When someone tries to pull open a shut parcel locker, the latch drags on the thin frame in front of it. This part backs up that frame in a compartment with 498.1 mm between its shelves. Widths are from the edge of the door opening, depths from the back of the frame.
- The frame's stile is aluminium, 60 mm wide and 1.9 mm thick, with a 25 mm window for the latch at mid height.
- The side wall is 1.52 mm thick, with its inner face 58 mm from the opening.
- The latch's case lies between 5 and 55 mm and is 60 mm deep.
- The pull is 1 kN outward at mid height.
- The part must not narrow the opening or reach deeper than the latch.
- Dry inside; 60 a year.

Only 5 mm is free between opening and latch, so the metal has to stand on edge. A strip 1.9 mm thick leaves 3 mm beside the case.

The 1 kN pull over 498 mm gives 125 N m. A 45 mm deep strip alone has 641 mm³ and would see 194 MPa, about its yield. Welded along the stile, it forms a channel with the stile and the side wall. With the latch window taken out, that channel has some 1,740 mm³ and sees 72 MPa. At 45 mm it also stays 15 mm shorter than the latch.

The piece is a plain rectangle, 45 x 498.1 mm, laser cut from aluminium 5052. It reaches from shelf to shelf so that both ends can be welded and the pull goes into the shelves. It needs no bend and no hole.

The part in FreeCAD (millimetres):

```python
"""Large latch post."""

import FreeCAD as App
import Part
from FreeCAD import Vector

SHEET = 1.9
LOCKER_H = {"small": 215, "medium": 340, "large": 500, "tall": 1020}
LATCH_POST = 45


def clear_height(size):
    return LOCKER_H[size] - SHEET


size = "large"

high = clear_height(size)

result = Part.makeBox(LATCH_POST, high, SHEET)
Part.show(result)
```
